The rubber beater of a robot vacuum plugs into this gear, and the owner pulls it out to remove hair.

Positions are along the beater's axis from the gear case's inner floor, positive toward the beater.

- Bearing: a plastic bore, tapering from 12.85 mm across at 0 to 12.7 mm at 7.9 mm. There is no shaft.
- Beater end: a 7 mm square, tapering by 4° a side, from 9.4 down to 3.3 mm. It is put in at a slant of about 7°, without looking.
- Two mating gears, 16 teeth, module 0.7, 20°, unshifted, each 13.3 mm away. They work between −0.3 and −4.8 mm.
- The lid keeps the gear in from −5.0 mm.
- About 1,100 rpm; 0.1 N m at a jam.
- Grease on the teeth; hair and dust at the beater's end must not get into the case.

Output: 300,000 a year.

Gear, journal and socket are one acetal moulding, which runs in the plastic bore without a bush. The centre distance of 13.3 mm at module 0.7 gives 38 teeth in all, so 22 here, 4.5 mm wide. At a jam they carry 0.1 N m / 7.7 mm = 13 N.

The journal is 8.5 mm long and tapers as the bore does, from 12.6 mm across at the teeth to 12.4 mm at the beater's end. It fills the whole bearing and ends just beyond it, so hair meets only a narrow ring gap.

The socket is a 7.4 mm square with rounded corners. Its 0.4 mm of play and the beater's taper let the square enter aslant, and a 30° chamfer round the mouth guides it in. At the corners 1.3 mm of wall remains to the journal's surface.

The socket is 11 mm deep, more than the beater's end needs, because a solid core under the teeth would sink as it cools. It stops 2 mm short of the back, so the case stays closed when the beater is out.

The model, in FreeCAD:

```python
"""Beater gear. Its axis is z, with +z toward the beater; the gear case's inner floor lies at z = -88.8."""

import math
import FreeCAD as App
import Part
from FreeCAD import Vector

DRAFT = 0.6
THIN = 1.8
LEAD_IN = 0.4
BACKLASH = 0.12
HEAD_STAGES = [(0.5, 12, 64), (0.7, 16, 22)]
MOUTH = (-80, 84.5, -12, 65)
GEARBOX_X = -87


def polar(r, angle, z):
    return Vector(r * math.cos(math.radians(angle)), r * math.sin(math.radians(angle)), z)


def teeth(module, count, z):
    """Involute teeth at 20 degrees, the first on +x."""
    pitch, angle = module * count / 2, math.radians(20)
    base, tip, root = pitch * math.cos(angle), pitch + module, pitch - module * 1.25
    involute = lambda a: math.tan(a) - a
    thick = module * math.pi / 2 - BACKLASH / 2
    half = lambda r: math.degrees(thick / 2 / pitch + involute(angle) - involute(math.acos(min(base / r, 1))))
    low = base
    mid, edges = (low + tip) / 2, []
    for k in range(count):
        a = 360 * k / count
        p = [polar(r, a - half(s), z) for r, s in ((root, low), (low, low), (mid, mid), (tip, tip))]
        q = [polar(r, a + half(s), z) for r, s in ((tip, tip), (mid, mid), (low, low), (root, low))]
        following = polar(root, 360 * ((k + 1) % count) / count - half(low), z)
        edges += [
            Part.makeLine(p[0], p[1]),
            Part.Arc(p[1], p[2], p[3]).toShape(),
            Part.makeLine(p[3], q[0]),
            Part.Arc(q[0], q[1], q[2]).toShape(),
            Part.makeLine(q[2], q[3]),
            Part.makeLine(q[3], following),
        ]
    return Part.Face(Part.Wire(edges))


def rounded_square(w, r, z):
    c = w / 2 - r
    corners = [(c, c), (-c, c), (-c, -c), (c, -c)]
    ways = [(1, 0), (0, 1), (-1, 0), (0, -1)]
    edges = []
    for k in range(4):
        x, y = corners[k]
        nx, ny = corners[(k + 1) % 4]
        dx, dy = ways[(k + 1) % 4]
        edges.append(Part.makeCircle(r, Vector(x, y, z), Vector(0, 0, 1), 90 * k, 90 * (k + 1)))
        edges.append(Part.makeLine(Vector(x + r * dx, y + r * dy, z), Vector(nx + r * dx, ny + r * dy, z)))
    return Part.Wire(edges)


def square_pocket(w, r, z0, z1, lean=DRAFT):
    """A rounded square at z0, narrowing toward z1."""
    inset = abs(z1 - z0) * math.tan(math.radians(lean))
    return Part.makeLoft([rounded_square(w, r, z0), rounded_square(w - 2 * inset, r - inset, z1)], True, True)


HEAD_MODULE, BEATER_TEETH = HEAD_STAGES[1][0], HEAD_STAGES[1][2]
GEARBOX_FLOOR = GEARBOX_X - THIN
INNER_GEARS = (GEARBOX_FLOOR - 4.8, GEARBOX_FLOOR - 0.3)
SOCKET_D = 12.6
SOCKET_X = MOUTH[0] - 0.6
BRUSH_SQUARE = 7

gear = teeth(HEAD_MODULE, BEATER_TEETH, INNER_GEARS[0]).extrude(Vector(0, 0, INNER_GEARS[1] - INNER_GEARS[0]))

# journal
length = SOCKET_X - INNER_GEARS[1]
journal = Part.makeCone(
    SOCKET_D / 2,
    SOCKET_D / 2 - length * math.tan(math.radians(DRAFT)),
    length,
    Vector(0, 0, INNER_GEARS[1]),
)
gear = gear.fuse(journal).removeSplitter()

# takes the brush's square end
gear = gear.cut(square_pocket(BRUSH_SQUARE + 0.4, 0.8, SOCKET_X, INNER_GEARS[0] + 2))
gear = gear.cut(square_pocket(BRUSH_SQUARE + 0.4 + 2 * LEAD_IN, 0.8 + LEAD_IN, SOCKET_X, SOCKET_X - 2.2 * LEAD_IN, 30))

result = gear.removeSplitter()
Part.show(result)
```
